This plate is the foot of an underwater hydraulic arm and joins it to the vehicle; 12 are needed a year. Coordinates are in mm from the slew axis, with the arm reaching toward −x. The vehicle takes M16 screws at (−35, ±100), (35, ±100), (100, ±100) and (−92, ±53), and 12 mm dowels at (0, ±105). On top stand three aluminium walls: x 62 to 124, y −80 to 5; x 124.5 to 420, y −25 to 5; and x 345 to 420, y 38 to 98. A slew bush, 44 mm outside and 24 mm deep under its flange, sits on the axis and takes up to 40 kN sideways, 19 kN of it from a 3.4 kNm arm moment. The slewing block passes 2.1 mm above the top face. Pin caps of 30 mm go in from below at (0, 66) and (372, 68). In front, a cylinder's port block sweeps past at 134 mm radius. The plate lives in sea water.

The plate has to spread a 3.4 kNm moment into the vehicle and hold the slew bush square. I mill it from 6061-T6 plate and anodise it against the sea.

Thickness is 30 mm. That holds the 24 mm bush, and lets the M16 heads sink 16.5 mm, out of the slewing block's way, with 13.5 mm left under them. If the rear pair alone resists tipping about the front edge, each screw carries 3.4 kNm / 0.225 m / 2, about 7.5 kN.

The front is round at 125 mm radius, which leaves 9 mm to the sweeping cylinder with the arm at its lowest. Behind, the outline narrows to a tail under the walls.

Sixteen M10 screws come up into the walls from counterbores in the underside, so the mounting face stays flat. Five 12 mm dowels take the shear, in holes reamed through with the frame screwed together. Two 34 mm holes let the pin caps in.

The part in FreeCAD (millimetres):

```python
"""Base plate. Round in front, where the shoulder's cylinder dips past it."""

import math
import FreeCAD as App
import Part
from FreeCAD import Vector

Z = Vector(0, 0, 1)


def grid(us, vs):
    return [(u, v) for u in us for v in vs]


LEAD = 0.6
CLEARANCE = {3: 3.4, 4: 4.5, 5: 5.5, 6: 6.6, 8: 8.5, 10: 10.5}
CAP_HEAD = {3: 5.5, 4: 7, 5: 8.5, 6: 10, 8: 13, 10: 16}  # ISO 4762
BASE_SQUARE = 250
BASE_PLATE = 30
FRAME_END = 425
FRAME_NEAR = -65
FRAME_FAR = 105
MOUNT_BOLTS, MOUNT_DOWELS = grid((-35, 35, 100), (-100, 100)) + grid((-92,), (-53, 53)), grid((0,), (-105, 105))  # eight M16, two dowels 12
MOUNT_HOLE = [(26, 0), (26, 16.5), (17.5, 16.5), (17.5, BASE_PLATE)]  # ISO 4762 heads lie below the face that the yaw block sweeps
WALL_SCREWS, WALL_DOWELS = grid((73, 93, 113), (-69, -49, -7)), grid((74, 112), (-28,))
SPINE_Y = -10
SPINE_SCREWS, SPINE_DOWELS = grid((150, 320, 400), (SPINE_Y,)), grid((172, 355), (SPINE_Y,))
YAW_PIN = (0, 66)
YAW_ANCHOR = (372, 68)
POST_SCREWS, POST_DOWELS = grid((355, 409), (47, 89)), [(406, 68)]
FRAME_SCREWS, FRAME_DOWELS = WALL_SCREWS + SPINE_SCREWS + POST_SCREWS, WALL_DOWELS + SPINE_DOWELS + POST_DOWELS
YAW_SEAT = 44
PIN_HEAD = 30
EDGE = 1.5


def outline(corners):
    """A face, anticlockwise round arcs (centre x, centre y, radius); a hollow arc has a negative radius."""
    rounds = [(Vector(x, y, 0), r) for x, y, r in corners]
    straights = []
    for (a, ra), (b, rb) in zip(rounds, rounds[1:] + rounds[:1]):
        turn = math.degrees(math.asin((ra - rb) / (b - a).Length))
        way = App.Rotation(Z, turn).multVec((b - a).normalize())
        out = Vector(way.y, -way.x, 0)
        straights.append((a + out * ra, b + out * rb, way))
    edges = []
    for (start, end, way), (onward, _, next_way), (centre, r) in zip(
            straights, straights[1:] + straights[:1], rounds[1:] + rounds[:1]):
        middle = centre + (way - next_way).normalize() * abs(r)
        edges += [Part.makeLine(start, end), Part.Arc(end, middle, onward).toShape()]
    return Part.Face(Part.Wire(edges))


def bore(spots, steps):
    """Cutters for a stepped hole of (diameter, depth) under each spot on the top face."""
    points = [Vector(0, 0, -steps[0][1]), *[Vector(d / 2, 0, -depth) for d, depth in steps], Vector(0, 0, -steps[-1][1])]
    profile = Part.Face(Part.makePolygon(points + points[:1]))
    cutter = profile.revolve(Vector(0, 0, 0), Z, 360)
    return [cutter.translated(Vector(x, y, BASE_PLATE)) for x, y in spots]


def hole(spots, d, depth):
    return bore(spots, [(d, 0), (d, depth)])


def seat(spots, d, depth, through=False):
    """A fitted hole with its lead-in."""
    return bore(spots, [(d + 2 * LEAD, 0), (d, LEAD), *([(d, depth - LEAD), (d + 2 * LEAD, depth)] if through else [(d, depth)])])


def counterbored(spots, d, through, sunk):
    """A screw hole with its head sunk into the bottom face."""
    head = CAP_HEAD[d] + 1
    return bore(spots, [(CLEARANCE[d], 0), (CLEARANCE[d], through - sunk), (head, through - sunk), (head, through)])


CENTRE = [(0, 0)]

half = BASE_SQUARE / 2
plate = outline([(0, 0, half), (half - 15, 15 - half, 15), (half + 20, FRAME_NEAR - 20, -20), (FRAME_END - 15, FRAME_NEAR + 15, 15),
                 (FRAME_END - 10, FRAME_FAR - 10, 10), (half + 50, FRAME_FAR + 30, -30), (half - 10, half - 15, 15)]).extrude(Z * BASE_PLATE)
rim = [e for e in plate.Edges if e.CenterOfMass.z > BASE_PLATE - 0.01]
plate = plate.makeChamfer(EDGE, rim)

cutters = bore(MOUNT_BOLTS, MOUNT_HOLE)
cutters += hole([YAW_PIN, YAW_ANCHOR], PIN_HEAD + 4, BASE_PLATE)  # the pins' caps go in through these
cutters += seat(MOUNT_DOWELS + FRAME_DOWELS, 12, BASE_PLATE, True)
cutters += seat(CENTRE, YAW_SEAT, BASE_PLATE)
cutters += counterbored(FRAME_SCREWS, 10, BASE_PLATE, 11)

result = plate.cut(cutters)
Part.show(result)
```
